Two side frames of a racing quadcopter need tying together at the top, under the rear arms; with x to the left and y aft of the craft's centre, they take M3 screws inside 4 mm dowels at (±22.25, -2) and (±22.25, 35), and a bridge between the arms is screwed down with M3 at (0, 42.25). The plate also holds two rubber dampers at (±19.5, 12.5), whose 4.5 mm necks grip a 2 mm wall and whose wider heads are pulled through from above with about 2 N on each in flight. A video pod 23.3 mm wide hangs through the plate's level from the front back to y = 17 and must swing freely, and the plate is lowered past guard bars that fill x = 15.5 to 18.5 on both sides as far aft as y = -0.5; 600 a year.

The dampers settle the thickness: their necks grip 2 mm, so the plate is 2 mm sheet. I rout it from 7075-T6, which is no stiffer than softer aluminium but yields only at about 500 MPa, so the thin strips between the screws take a harder knock before they stay bent.

The hanging pod settles the outline. The plate is a U, open to the front, with its two legs lying on the side frames and a cross strip behind. Beside the pod the opening is 29 mm wide, which leaves 2.8 mm a side for its swing. At the front the legs' inner edges step out to x = 19, so that they miss the guard bars by 0.5 mm.

The four frame holes are 4.1 mm, for the dowels to pass up into the arms. The bridge's hole is 4.2 mm for a press nut, since a 2 mm plate holds too few turns of M3. The damper holes are countersunk to 5.3 mm on top, so that the rubber heads are squeezed in and not cut.

CAD program (FreeCAD, mm):

```python
"""Top plate."""

import FreeCAD as App
import Part
from FreeCAD import Vector

LEAD_IN = 0.4
PRESS_NUT_HOLE = 4.2  # M3 press nut
DOWEL_HOLE = 4.1
PLATE_R = 1.1  # corners that the 2 mm router bit follows
BRIDGE_Y0 = 38
BRIDGE_Y1 = 46.5
BRIDGE_Y = (BRIDGE_Y0 + BRIDGE_Y1) / 2
FRAME_SCREW_X, FRAME_SCREW_Y = 22.25, (35, -2)  # in a rear arm; the front arms mirror them
TOP_T = 2
TOP_HALF = [(21, BRIDGE_Y1), (26, 40.5), (26, -3), (24.5, -6), (19, -6), (19, 2), (14.5, 8), (14.5, 17), (16.5, 20.5), (16.5, 31), (14.5, 35), (10, 37.5)]
DAMPER_NECK = 4.5
REAR_DAMPER = (19.5, 12.5)


def outline(points, thickness, radius=0):
    """A plate on a closed polygon with all corners rounded."""
    corners = [Vector(x, y, 0) for x, y in points]
    shape = Part.Face(Part.makePolygon(corners + corners[:1])).extrude(Vector(0, 0, thickness))
    if radius:
        upright = [e for e in shape.Edges if abs(e.CenterOfMass.z - thickness / 2) < 1e-4]
        shape = shape.makeFillet(radius, upright)
    return shape


def both_sides(half):
    return half + [(-x, y) for x, y in reversed(half)]


def frame_holes(end):
    """Of the front (-1) or the rear (1) arms."""
    return [(side * FRAME_SCREW_X, end * y) for side in (1, -1) for y in FRAME_SCREW_Y]


def rear_dampers():
    return [(side * REAR_DAMPER[0], REAR_DAMPER[1]) for side in (1, -1)]


plate = outline(both_sides(TOP_HALF), TOP_T, PLATE_R)
for x, y in frame_holes(1):
    plate = plate.cut(Part.makeCylinder(DOWEL_HOLE / 2, TOP_T + 2, Vector(x, y, -1)))
plate = plate.cut(Part.makeCylinder(PRESS_NUT_HOLE / 2, TOP_T + 2, Vector(0, BRIDGE_Y, -1)))
for x, y in rear_dampers():
    plate = plate.cut(Part.makeCylinder(DAMPER_NECK / 2, TOP_T + 2, Vector(x, y, -1)))
    plate = plate.cut(Part.makeCone(DAMPER_NECK / 2, DAMPER_NECK / 2 + LEAD_IN, LEAD_IN, Vector(x, y, TOP_T - LEAD_IN)))

result = plate
Part.show(result)
```
